A chiller's cooling coil is held only where its two ends pass through the tank's rear wall. At the front its tubes are free, and a user wiping the tank presses them toward the wall. This part backs them up there.

Datum: the axis of the lowest tube at the front; heights upward.
- Coil: ten level tubes of stainless 304, 7.94 mm in diameter, one above the other at a pitch of 12.7 mm. They are straight for 50 mm to either side of the middle.
- Front wall: 1.23 mm from the tubes' faces.
- The part must support all ten tubes against the wall and stay on the coil by itself while the coil is put into the tank.
- It goes on from below, before the tank is closed.
- On the bath side it may stand out by 2 mm at most, to leave room for the hand.
- Always in water and glycol, -20 to 20 °C, with ice at times.
- 1,000 a year.

Only 1.23 mm lies between tubes and wall, so the support has to be a flat strap. Stainless sheet of 1.21 mm fills that gap almost exactly: a tube pushed forward meets the strap, and the strap meets the wall. Alloy 304 can be tacked to the coil and doesn't rust in the bath.

The strap is 14 mm wide and rises 117.3 mm above the lowest tube's axis, 3 mm past that of the tenth. Its last 3 mm narrow to 6 mm.

At the foot it turns under the lowest tube in a half circle of 3.99 mm inside radius, formed over a mandrel, against the tube's 3.97 mm. The short leg then goes up on the bath side, past the second tube's axis. This hook is open at the top, so the part slides on from below over two tubes.

A half-round notch, 5 mm wide, in the short leg's upper edge exposes the second tube for a tack weld. The leg stands out 1.2 mm into the bath. A hand wiping down the coil could catch on square upper corners there and be cut, so both are rounded to a radius of 2 mm, and all edges are deburred, the notch's too.

The part in FreeCAD (millimetres):

```python
"""Coil clip. A strap behind the coil that hooks round its lowest turns."""

import FreeCAD as App
import Part
from FreeCAD import Vector

PANEL_T = 1.21
TANK_HALF = 75
COIL_Y = 69.8
COIL_PITCH = 12.7
COIL_TURNS = 10
COIL_Z = 338
COIL_TOP = COIL_Z + COIL_PITCH * (COIL_TURNS - 1)
CLIP_W = 14
CLIP_OVER = 3
CLIP_TIP = 6
CLIP_NOTCH = 5
CLIP_R = 2


def at(y, z):
    return Vector(-CLIP_W / 2, y, z)


def window(x, y, z, w, h, reach=3):
    return Part.makeBox(w, 2 * reach, h, Vector(x - w / 2, y - reach, z - h / 2))


def hole(x, y, z, d, reach=3):
    return Part.makeCylinder(d / 2, 2 * reach, Vector(x, y - reach, z), Vector(0, 1, 0))


r = TANK_HALF - PANEL_T - COIL_Y
outer = r + PANEL_T
strap_top = COIL_TOP - COIL_Z + CLIP_OVER
hook_top = COIL_PITCH + CLIP_OVER

profile = Part.Wire([
    Part.LineSegment(at(-outer, strap_top), at(-outer, 0)).toShape(),
    Part.Arc(at(-outer, 0), at(0, -outer), at(outer, 0)).toShape(),
    Part.LineSegment(at(outer, 0), at(outer, hook_top)).toShape(),
    Part.LineSegment(at(outer, hook_top), at(r, hook_top)).toShape(),
    Part.LineSegment(at(r, hook_top), at(r, 0)).toShape(),
    Part.Arc(at(r, 0), at(0, -r), at(-r, 0)).toShape(),
    Part.LineSegment(at(-r, 0), at(-r, strap_top)).toShape(),
    Part.LineSegment(at(-r, strap_top), at(-outer, strap_top)).toShape(),
])
clip = Part.Face(profile).extrude(Vector(CLIP_W, 0, 0))

for x in (-CLIP_W / 2, CLIP_W / 2):
    clip = clip.cut(window(x, -r, strap_top, CLIP_W - CLIP_TIP, 2 * CLIP_OVER))
corners = [edge for edge in clip.Edges if abs(abs(edge.CenterOfMass.x) - CLIP_W / 2) < 0.01
           and all(abs(v.Z - hook_top) < 0.01 for v in edge.Vertexes)]
clip = clip.makeFillet(CLIP_R, corners)  # a hand wipes over them; all edges are deburred too
clip = clip.cut(hole(0, r, hook_top, CLIP_NOTCH))  # takes the tack weld

result = clip
Part.show(result)
```
